Frame the mouth of a camera recess in the nose of an outdoor robot, 5 mm behind the front panel's face. The recess is a steel box, 204 x 122 mm inside with square corners, and the frame is welded into it. It faces 8 degrees downward, and rain that blows in must run out again. The camera goes in afterwards from the front, base first: 96 x 84 mm with 16 mm corners. The frame carries no load. Fifty a year.

A flat ring is enough, so it is cut from 1.5 mm DC01, the same steel as the box, which makes the weld simple. Its outside is 203 x 121 mm, which leaves 0.5 mm a side. The usual 0.05 mm of a welded seam is too tight for a folded box: a bend half a degree out moves the wall by nearly 0.5 mm where the frame sits. The weld still bridges the wider gap.

The trouble is water. The lower bar's top edge lies 7 mm above the sloping floor, and the bar would dam whatever runs down it. I round the outer corners to 8 mm while the box's corners stay square, which leaves a gap of about 4 mm across each corner. Both lower gaps drain the recess, as long as the welder keeps them open.

The window is 164 x 108 mm, so the camera's base passes with 12 mm above and below and 34 mm at each side.

The part in build123d (millimetres):

```python
"""Recess bezel. Its round corners let the recess drain. Its front face lies on z = 0, 5 mm behind the front panel's face."""

from build123d import *

BEZEL_GAP = 0.5  # to each wall of the folded box, which may lean in by nearly as much; the weld bridges it


def block(plane, w, h, height, r=0, at=((0, 0),), mode=Mode.ADD):
    """Rectangular pads with round corners, from the plane outward."""
    with BuildSketch(plane) as s:
        with Locations(*at):
            if 2 * r >= max(w, h):
                Circle(r)
            elif 2 * r >= min(w, h):
                SlotOverall(max(w, h), min(w, h), rotation=0 if w > h else 90)
            elif r:
                RectangleRounded(w, h, r)
            else:
                Rectangle(w, h)
    extrude(s.sketch, amount=height, mode=mode)


def window(plane, w, h, depth, r=0, at=((0, 0),)):
    block(plane, w, h, -depth, r, at, Mode.SUBTRACT)


BODY_T = 1.5
RECESS = (204, 122)
BEZEL_WINDOW = (164, 108)

with BuildPart() as p:
    block(Plane.XY, RECESS[0] - 2 * BEZEL_GAP, RECESS[1] - 2 * BEZEL_GAP, -BODY_T, 8)
    window(Plane.XY, *BEZEL_WINDOW, BODY_T, 18)

result = p.part
```
